- Holds two 20 x 20 mm slotted aluminium profiles square to each other in the frame of a small engraving machine.
- Datum: the inner corner where the two profiles' faces meet. A slot runs along the middle of each face, 6.2 mm wide under a mouth 7.2 wide and 0.4 deep. It takes M5 slot nuts at any distance from the corner.
- Each screw has a 5 mm high head, 8.5 across, on a 9 mm ribbed washer. A hex key must reach it square to the face.
- Room: on the gantry two of these face each other in a gap of 57 mm, so each has 28.5 mm along the profile. Across, keep within the profile's 20 mm.
- Worst load: 3.3 N m trying to open or close the corner at the gantry's foot.
- Indoors, with dust.
- 30,000 a year.

At 30,000 a year a die pays, so this is an A380 casting. It lies in the die corner down, with both legs at 45°. The inside, the outside and the locating tabs then all draw straight, without slides.

Each leg is 28 mm long, which leaves 1 mm between two brackets in the 57 mm gap. The legs are 4 mm thick, and two cheeks of 2 to 3 mm tie them together against opening. The room between the cheeks is over 14 mm wide at the screw, enough for the 9 mm washer and the key.

The screws stand 18 mm from the corner, where the two heads clear each other. When 3.3 N m opens the corner, each leg bears at the corner and its screw is pulled with 3,300 / 18 = 183 N. When it closes the corner, the leg bears on its outer end, only 28 - 18 = 10 mm from the screw, and the pull is 3,300 / 10 = 330 N. That is still little for an M5 screw.

A tab 6 mm wide near each leg's end stands 1.5 mm into the slot and stops the bracket from turning. The 5.5 mm holes are drilled after casting, square to the legs, so that the washers bear all round.

The model, in CadQuery:

```python
"""Corner bracket."""

import math
import cadquery as cq

M5_HOLE = 5.5
BRACKET_LEG, BRACKET_W, BRACKET_TIP, BRACKET_T, BRACKET_HOLE = 28, 20, 6, 4, 18
BRACKET_ROOM, BRACKET_DRAFT, BRACKET_CORE_DRAFT = 14, 1.5, 3
BRACKET_TAB_L, BRACKET_TAB_W, BRACKET_TAB_H = 2.6, 6, 2.3  # locates it in the profile's slot
BRACKET_PARTING = BRACKET_LEG / math.sqrt(2)
Y = cq.Vector(0, 1, 0)


def frame(origin, z_dir, x_dir):
    return cq.Plane(origin=origin, xDir=x_dir, normal=z_dir)


def in_die(u, v):
    """A point u along one leg of the bracket and v along the other, as (x, z) in its die."""
    return (u - v) / math.sqrt(2), (u + v) / math.sqrt(2)


def bracket_blank():
    """The bracket's outside: its sides lean in from the parting, and each leg has a tab."""
    leg, tip, slope = BRACKET_LEG, BRACKET_TIP, math.tan(math.radians(BRACKET_DRAFT))
    outline = [in_die(u, v) for u, v in ((0, 0), (leg, 0), (leg, tip), (leg - tip, tip), (tip, leg - tip), (tip, leg), (0, leg))]
    side = [(BRACKET_W / 2 - abs(dz) * slope, BRACKET_PARTING + dz) for dz in (-leg, 0, leg)]
    sides = (
        cq.Workplane("YZ")
        .polyline(side + [(-y, z) for y, z in side[::-1]]).close()
        .extrude(leg, both=True)
    )
    tabs = (
        cq.Workplane("XY", origin=(0, 0, BRACKET_PARTING - 0.2))
        .rarray(2 * (BRACKET_PARTING - 0.3) - BRACKET_TAB_L, 1, 2, 1)
        .rect(BRACKET_TAB_L, BRACKET_TAB_W)
        .extrude(-BRACKET_TAB_H, taper=BRACKET_CORE_DRAFT)
    )
    return (
        cq.Workplane("XZ")
        .polyline(outline).close()
        .extrude(BRACKET_W, both=True)
        .intersect(sides)
        .union(tabs)
    )


def bracket_casting():
    floor, far, slope = BRACKET_T, 1.5 * BRACKET_LEG, math.tan(math.radians(BRACKET_CORE_DRAFT))
    side = [(BRACKET_ROOM / 2 + (z - BRACKET_PARTING / 2) * slope, z) for z in (0, far)]
    sides = (
        cq.Workplane("YZ")
        .polyline(side + [(-y, z) for y, z in side[::-1]]).close()
        .extrude(far, both=True)
    )
    room = (
        cq.Workplane("XZ")
        .polyline([in_die(u, v) for u, v in ((floor, floor), (far, floor), (floor, far))]).close()
        .extrude(BRACKET_W, both=True)
        .intersect(sides)
        .edges("not >Z").fillet(1)
    )
    return bracket_blank().cut(room)


BRACKET_HOLES = [frame((x, 0, z), (x, 0, -z), Y) for x, z in (in_die(BRACKET_HOLE, 0), in_die(0, BRACKET_HOLE))]

bracket = bracket_casting()
for plane in BRACKET_HOLES:
    bracket = bracket.cut(cq.Workplane(plane).circle(M5_HOLE / 2).extrude(-(BRACKET_T + 1)))

result = bracket
```
